Each driven wheel of a self-driving cart hangs on an upright plate in the welded steel frame. Design that plate. The datum is the axle's centre, 65 mm above the floor, and the plate's outer face.

1. Above, it meets the underside of a horizontal steel plate at +70.
2. Behind, it meets a cross tube's face at −74; the tube reaches from −3 to +22 in height.
3. A bearing housing enters from outside with a 55.94 mm spigot. Four M8 screws at ±25.5 by ±25.5 pass through to a second housing on the inner side.
4. The wheel bears 630 N, 30 mm outside the outer face. The drive's peak torque is 28 N m.
5. Nothing may hang more than 37 below the axle.
6. The left and right axles must lie in one line after welding.
7. 60 a year.

The plate has to hold a spigot closely and take a bending load from the wheel, yet weld into a tube frame. I cut it by laser from 7.94 mm S235.

The wheel's 630 N acts 34 mm from the plate's middle: 21 N m. Beside the bore 66 mm of width is left, with a section modulus of 693 mm³, so the stress is 31 MPa even if the housing helps nothing.

The laser cuts only a rough hole. It is then bored to 56 mm, which leaves the spigot 0.06 mm of play, and the four 9 mm bolt holes are drilled in the same set-up, so they stay true to the bore. One bar through both plates' bores brings their centres into line for welding. With 0.06 mm of play in 7.94 mm of thickness, the bar alone would let a plate tilt by 0.4°, and the axle with it, since the housing's flange sits on the outer face. So each plate is clamped between two square collars on the bar until the welds are cold.

The top edge and the upper rear edge are straight, for long welds to the plate above and the tube. Below the tube the outline slants in, and it ends 35 mm under the axle with 12 mm corner radii.

CAD program (CadQuery, mm):

```python
"""Drive plate. x is up and y along the body, from the axle. Both plates are welded with one bar through their bores."""

import cadquery as cq

SIDES = (-1, 1)
CLEAR = {3: 3.4, 4: 4.5, 5: 5.5, 6: 6.6, 8: 9, 10: 11}
SHEET = 1.9
DRIVE_T = 7.94
SILL_Z = 60
ARCH_Y = 266
PAN_TOP = SILL_Z + SHEET
DRIVE_DECK_Z = 135
AXLE_Y = 340
WHEEL_D = 130
AXLE_Z = WHEEL_D / 2
HOUSING_D = 56
HOUSING_BOLTS = [(s * 25.5, t * 25.5) for s in SIDES for t in SIDES]

DRIVE_PLATE_TOP, DRIVE_PLATE_UNDER, DRIVE_PLATE_END = DRIVE_DECK_Z - AXLE_Z, -35, 48

root = ARCH_Y - AXLE_Y
corners = [(DRIVE_PLATE_TOP, root), (DRIVE_PLATE_TOP, DRIVE_PLATE_END), (DRIVE_PLATE_UNDER, DRIVE_PLATE_END), (DRIVE_PLATE_UNDER, -DRIVE_PLATE_END), (PAN_TOP - AXLE_Z, root)]

result = (
    cq.Workplane("XY")
    .polyline(corners)
    .close()
    .extrude(DRIVE_T)
    .edges("|Z")
    .edges("<X")
    .fillet(12)
    .faces(">Z")
    .workplane(origin=(0, 0, DRIVE_T))
    .hole(HOUSING_D)
    .pushPoints(HOUSING_BOLTS)
    .hole(CLEAR[8])
)
```
